- A turntable has to show a safety controller which way it stands. This part is the target that an inductive switch sees.
- Datum: the turntable's underside. The turntable is 28 mm thick, with a 20 mm hole right through and a counterbore 26 mm across and 5.5 mm deep in its top.
- After this part is in, another plate is bolted flat over the turntable's top.
- The switch looks up from below: M18, flush, its face 15.5 mm under the datum. It switches on at 1 to 5 mm from a steel target as wide as itself.
- The target passes over it at 50°/s, at 280 mm radius. No load but its own weight.
- It must not work loose or drop out.
- Greasy dust; 60 needed yearly.

A lost or loose target would give a false safety signal, so I want no thread that can slacken. A headed pin hangs in the counterbore, and the plate above shuts it in.

The head is 25 mm across and 5 mm thick, which leaves it 0.5 mm under the turntable's face, so the plates still meet flat. The shank is 19.8 mm in the 20 mm hole: it drops in by hand, and it is wider than the 18 mm switch, so it counts as a full target.

The pin is 40 mm long overall. That brings its end 12.5 mm below the turntable and 3 mm from the switch, in the middle of the 1 to 5 mm range. If it lifts by its 0.5 mm of play, the gap is still only 3.5 mm.

An inductive switch needs steel at its rated distance, so it is C45, turned from bar in one chucking and parted off. A half-millimetre chamfer on the shank's end helps it in, and one on the head takes off the sharp edge.

CAD program (CadQuery, mm):

```python
"""Switch flag. z = 0 is the shank's lower end, 12.5 mm under the turntable's underside; the head is up."""

import cadquery as cq

LEAD = 0.5  # chamfer of the shank's end and of the head's edge

FLAG_D = 20
FLAG_PLAY = 0.2
FLAG_L = 40
FLAG_HEAD_D = 25
FLAG_HEAD_T = 5

result = (
    cq.Workplane("XY")
    .circle((FLAG_D - FLAG_PLAY) / 2)
    .extrude(FLAG_L - FLAG_HEAD_T)
    .faces("<Z")
    .edges()
    .chamfer(LEAD)
    .faces(">Z")
    .workplane()
    .circle(FLAG_HEAD_D / 2)
    .extrude(FLAG_HEAD_T)
    .faces(">Z")
    .edges()
    .chamfer(LEAD)
)
```
